In a contactor, one sliding insulator links the magnet's armature to four contact bridges. Heights are from the housing's stop face, which it meets at rest; it then moves down 5 mm.

- Chambers at x -17.8, -4.6, 8.6: 10.2 wide, 35.8 long. At x 20.5: 7.4 by 30.4. All open at z 0 into a room 49 by 36.2; above z 19.5 only 10.8 of length is free. Slots 4 wide join them, and one 10.8 wide runs out to x -24.2. Phases must stay separated below the chambers.
- Bridges along y, undersides at z 14.8 (6 x 1.5 section) and 14.0 (4.2 x 1). Each lifts 1.7 against a spring above it: 5 mm outside, 6.7 high, 8.2 N; auxiliary 3.8 outside, 8 high. Fixed contacts stand in the chambers under the bridges' ends, from z 6.4 up and from 6.9 either side of the middle.
- Armature: 16 thick in x, top at z -2.1, hung on a steel strip 5 x 0.8, underside at z -5.8. Load 38 N, with shocks.
- Return springs: x ±15, bore 6, upper ends at z -2.
- Add-on driver at x -4.6: T-slot 4.4/6.6 wide, floor at z 28.

100,000 a year; arcs nearby, 40 °C air.

Running clearances of a few tenths must last for years, so the material is PBT-GF30 V0, which takes up little water and keeps its size. It is moulded, parted on its middle plane, so both halves form the bridge windows. The strip's slots and the windows in the shoes run along x, and take a side core from each side.

A 2 mm plate carries four towers. The main towers are 9.3 mm wide with a 6.3 mm window, leaving 1.5 mm walls beside the bridge; the first is thickened outward to x -23.8. Pegs in the window roofs centre the contact springs.

Round each tower's foot a hollow piston fills the chamber, with 0.25 mm play a side and 0.4 mm at each end. It rises 5.5 mm above the stop face, so after the 5 mm stroke it still stands 0.5 mm inside and closes the chamber's floor.

Below the plate, two 1.5 mm cheeks stand 0.2 mm clear of the armature and take 19 N each through slots for the strip. Shoes at both sides reach 8.5 mm below the stop face and steady the heavy end. Tapered pegs hold the return springs. The second tower rises to carry the driver's T-slot.

CAD program (CadQuery, mm):

```python
"""Carrier. The housing's stop face, z 0 in the brief, is at z 58.5 here."""

import math

import cadquery as cq

DRAFT = 0.5
WALL = 2
PLAY = 0.2
EDGE_R = 0.6
BOTH = (1, -1)
PITCH, MID_POLE, AUX_X = 13.2, -4.6, 20.5
POLES = [MID_POLE + i * PITCH for i in (-1, 0, 1)]
CHAMBER = 10.2
CHAMBER_Y = 17.9
STOP_Z = 58.5
HEAD_Z = 91
GAP = 3.3
STACK = 16
PLATE_Z = STOP_Z - WALL
RETAINER_Z = 52.7
RETAINER_SLOT = (5.2, 1)
STRIP_Z = 65.5
STRIP_T = 1.5
STRIP_TOP = STRIP_Z + STRIP_T
TIP = dict(h=1.5)
AUX_TIP = dict(h=1.2)
AUX_BRIDGE_TIP = dict(h=1)
MAIN = dict(chamber=CHAMBER, reach=CHAMBER_Y, sill=STRIP_TOP + 2 * TIP["h"] + GAP, bridge=6, peg=3.7)
AUX = dict(chamber=7.4, reach=15.2, sill=STRIP_TOP + AUX_TIP["h"] + AUX_BRIDGE_TIP["h"] + GAP, bridge=4.2, peg=2.7)
WAYS = [(x, MAIN) for x in POLES] + [(AUX_X, AUX)]
BRIDGE_PLAY = 0.3
TOWER_Y, TOWER_Z, ROOF_Z, WEB_Y, TOWER_PLAY, CARRIER_X = 5, 86.5, 81.5, 1.5, 0.45, 23.8
PLATE_X, PLATE_Y, SHOE_Z, PISTON_Z, PISTON_PLAY, CARRIER_WALL = 22, CHAMBER_Y - PLAY, 50, 64, 0.25, 1.5
SHOE_WINDOW = (7.4, RETAINER_Z - 0.5, RETAINER_Z + 1.5)  # lets the armature's steel strip in
CHEEK_X, CHEEK_Y, CHEEK_Z, RETURN_X = 9.7, 6, 50.5, 15
ROOF_PEG_H, CAP_SLOT = 0.8, (82.8, 84.3)  # the slot lengthens the creepage from a live spring to the top
CLAW_X, CLAW_Z = (2.2, 3.3), 89.5
RETURN_PEG, RETURN_PEG_H, PEG_TAPER = 5.8, 2.5, 15


def rect(u0, u1, v0, v1):
    return [(u0, v0), (u1, v0), (u1, v1), (u0, v1)]


def about(u, width, v0, v1):
    return rect(u - width / 2, u + width / 2, v0, v1)


def mirrored(points, middle=0):
    """A whole outline from its right half."""
    return [(middle + u, v) for u, v in points] + [(middle - u, v) for u, v in reversed(points)]


def across(outline, half):
    """An outline in x and z, drafted both ways from the parting at y = 0."""
    side = cq.Workplane("XZ").polyline(outline).close().extrude(half, taper=DRAFT)
    return side.mirror("XZ", union=True)


def opening(outline, half):
    """A cutter through the parting, with the outline at y = 0, widening both ways by the draft."""
    side = (
        cq.Workplane("XZ", origin=(0, half, 0))
        .polyline(outline)
        .close()
        .offset2D(half * math.tan(math.radians(DRAFT)), "intersection")
        .extrude(half, taper=DRAFT)
    )
    return side.mirror("XZ", union=True)


def pockets(outline, y):
    """A pair of cutters from y and -y, narrowing inwards to a middle wall."""
    side = cq.Workplane("XZ", origin=(0, y, 0)).polyline(outline).close().extrude(y - WALL / 2, taper=DRAFT)
    return side.mirror("XZ", union=True)


def peg(x, d, start, end, draft=DRAFT):
    """A round peg that hangs from start down to end."""
    h = start - end
    tip = d / 2 - h * math.tan(math.radians(draft))
    return cq.Workplane(obj=cq.Solid.makeCone(d / 2, tip, h, cq.Vector(x, 0, start), cq.Vector(0, 0, -1)))


carrier = across(rect(-PLATE_X, PLATE_X, PLATE_Z, STOP_Z), PLATE_Y)
carrier = carrier.union(across(rect(POLES[0], AUX_X, STOP_Z - 1, TOWER_Z - 1), WEB_Y))
for x, way in WAYS:
    top = HEAD_Z if x == MID_POLE else TOWER_Z
    carrier = carrier.union(across(about(x, way["chamber"] - 2 * TOWER_PLAY, STOP_Z - 1, top), TOWER_Y))
carrier = carrier.union(across(rect(-CARRIER_X, POLES[0], STOP_Z - 1, TOWER_Z), TOWER_Y))
carrier = (
    carrier.edges("|X")
    .filter(lambda e: TOWER_Z - PLAY < e.Center().z < TOWER_Z + 0.001 and abs(e.Center().y) > WEB_Y + 0.001)
    .chamfer(EDGE_R)  # leads the towers into the housing's 10.8 mm gap at assembly
)

# head: gussets, and a T-slot that drives an add-on block
gussets = mirrored([(PITCH - CHAMBER / 2, TOWER_Z - 2), (PITCH / 2, CLAW_Z - 0.5), (CHAMBER / 2 - TOWER_PLAY, HEAD_Z)], MID_POLE)
claw = mirrored([(CLAW_X[1], TOWER_Z), (CLAW_X[1], CLAW_Z - 1), (CLAW_X[0], CLAW_Z + 0.5)], MID_POLE)
neck = about(MID_POLE, 2 * CLAW_X[0], CLAW_Z - 1, HEAD_Z + 1)
carrier = carrier.union(across(gussets, WEB_Y)).cut(opening(claw, TOWER_Y)).cut(opening(neck, TOWER_Y))

for x, way in WAYS:
    piston = way["chamber"] - 2 * PISTON_PLAY  # hollow; it stays in its chamber as the floor, and keeps the phases apart
    carrier = (
        carrier.union(across(about(x, piston, PLATE_Z, PISTON_Z), way["reach"] - 2 * PLAY))
        .cut(opening(about(x, way["bridge"] + BRIDGE_PLAY, way["sill"], ROOF_Z), TOWER_Y))
        .union(peg(x, way["peg"], ROOF_Z + 0.5, ROOF_Z - ROOF_PEG_H))
        .cut(pockets(about(x, piston - 2 * CARRIER_WALL, STOP_Z, PISTON_Z - CARRIER_WALL), way["reach"]))
    )
    for low, high in ((PISTON_Z + 0.5, way["sill"] - WALL), CAP_SLOT):
        carrier = carrier.cut(pockets(about(x, way["bridge"], low, high), TOWER_Y))

for x, way in (WAYS[0], WAYS[-1]):  # the end towers are sunk beside a middle rib
    carrier = carrier.cut(pockets(about(x, way["bridge"], TOWER_Z - 0.8, HEAD_Z), TOWER_Y))

for s in BOTH:
    cheek = sorted((s * (STACK / 2 + PLAY), s * CHEEK_X))
    shoe = sorted((s * (PLATE_X - CARRIER_WALL), s * PLATE_X))
    window = cq.Workplane("XY", origin=(s * (PLATE_X - WALL / 2), 0, SHOE_WINDOW[1])).box(
        WALL, SHOE_WINDOW[0], SHOE_WINDOW[2] - SHOE_WINDOW[1], centered=(True, True, False)
    )
    carrier = (
        carrier.union(across(rect(*cheek, CHEEK_Z, STOP_Z - 1), CHEEK_Y))
        .union(across(rect(*shoe, SHOE_Z, STOP_Z - 1), PLATE_Y))  # shoes guide the heavy end on the room's walls
        .cut(window)
        .union(peg(s * RETURN_X, RETURN_PEG, PLATE_Z + PLAY, PLATE_Z - RETURN_PEG_H, PEG_TAPER))
    )

retainer_slot = cq.Workplane("XY", origin=(0, 0, RETAINER_Z)).box(
    2 * (CHEEK_X + 1), *RETAINER_SLOT, centered=(True, True, False)
)
carrier = carrier.cut(retainer_slot)

result = carrier
```
